Between the two roof halves of a generator canopy is an open gap, in which the lifting eye stands. Rain that falls in must leave at the canopy's sides and not reach the alternator and engine.
- Datum: the middle of the lifting beam's top face; x along the set, y across it, z up.
- The beam is a 160 mm square tube along y. Its corners are rounded to 16 mm outside, so its top is flat over the middle 128 mm only. The posts' tops, at y = 740 to 800 on both sides, are level with it.
- The roof halves end in upright ribs whose faces are 184 mm apart. The roof skins themselves leave 180 mm, also at the canopy's sides.
- The lifting eye, 128 mm along x and 25 mm along y, is welded to the beam at the datum. Its weld needs room.
- The roof halves are lowered in afterwards, and come off for major repairs.
- No lifting load passes through this part. 200 a year.

Water has to cross the whole width and run off over the posts, so this is a shallow channel from one side of the canopy to the other, 1,600 mm long. It is 2 mm DC01, laser cut with two bends, welded to the beam and powder coated with the lifting frame.

It is 183 mm wide, which leaves 0.5 mm to each roof rib. Its edges stand 23 mm above its floor along the ribs, and water in the channel would have to rise that far before it could spill over them. But through an open slit of 0.5 mm, rain that runs down a rib would pass outside the edge and drip into the set, which the gutter is there to prevent. So once the roofs are on, a bead of elastic, non-sagging sealant closes both slits over their whole 1,470 mm. It is 6 mm wide and lies over the upstand's edge and against the rib, since sealant in the slit alone could tear as the beam bows under a lift. The roofs only stand beside the gutter, so they can be lowered in without disturbing it. Before a roof is lifted off its bead is cut, and a new one is laid afterwards.

The upstands end 65 mm before each side. From there the floor runs on alone, flat over the post and out to the canopy's face. It is 175 mm wide there, to pass between the roof skins, which are 180 mm apart. The posts begin only 5 mm beyond the upstands' ends, and in that stretch water would run off the floor's bare edges into the set. So the beads of sealant run on down the upstands' ends and along the floor's edges to the canopy's sides. They are 10 mm wide there, to bridge the 4.5 mm to the ribs and lap 5.5 mm onto the floor.

Round the lifting eye the floor has an opening of 144 x 49 mm. That gives the weld 8 mm at the eye's ends and 12 mm along its faces. The opening's edge is welded to the beam all round, or water would creep under the floor. At its two ends, 72 mm from the middle, the tube's round corner lies 2.1 mm below the sheet, and the weld fills that gap. The model below is of the sheet alone, without sealant and welds.

The part in OpenSCAD (millimetres):

```openscad
// Gutter. Closes the trough between the two roofs, and sheds their rain over the posts
// Beads of sealant join its edges to the roofs' ribs, from side to side, once the roofs are on

$fn = 96;

WIDTH = 1600;
HALF = WIDTH / 2;
SHEET = 2;
WALL = 60;
EYE_T = 25;
EYE_L = 128;
GUTTER_W = 183;
GUTTER_H = 25;

half = GUTTER_W / 2;
reach = HALF - WALL - 5;
eps = 0.01;


// A rectangle with round corners.
module centred(size, radius) {
    offset(r = radius)
        square([size[0] - 2 * radius, size[1] - 2 * radius], center = true);
}


// A rectangle whose two bottom corners are round.
module trough(wide, bottom, top, radius) {
    hull() {
        for (side = [-1, 1])
            translate([side * (wide / 2 - radius), bottom + radius])
                circle(radius);
        translate([-wide / 2, bottom + radius])
            square([wide, top - bottom - radius]);
    }
}


// The section of the folded sheet.
module bent() {
    difference() {
        trough(GUTTER_W, 0, GUTTER_H, 2 * SHEET);
        trough(GUTTER_W - 2 * SHEET, SHEET, GUTTER_H + eps, SHEET);
    }
}


difference() {
    union() {
        rotate([90, 0, 0])
            linear_extrude(2 * reach, center = true)
                bent();
        translate([2 * SHEET - half, -HALF, 0])
            cube([GUTTER_W - 4 * SHEET, WIDTH, SHEET]);
    }
    // room for the eye's weld; this edge is welded to the beam all round
    translate([0, 0, -eps])
        linear_extrude(SHEET + 2 * eps)
            centred([EYE_L + 16, EYE_T + 24], 8);
}
```
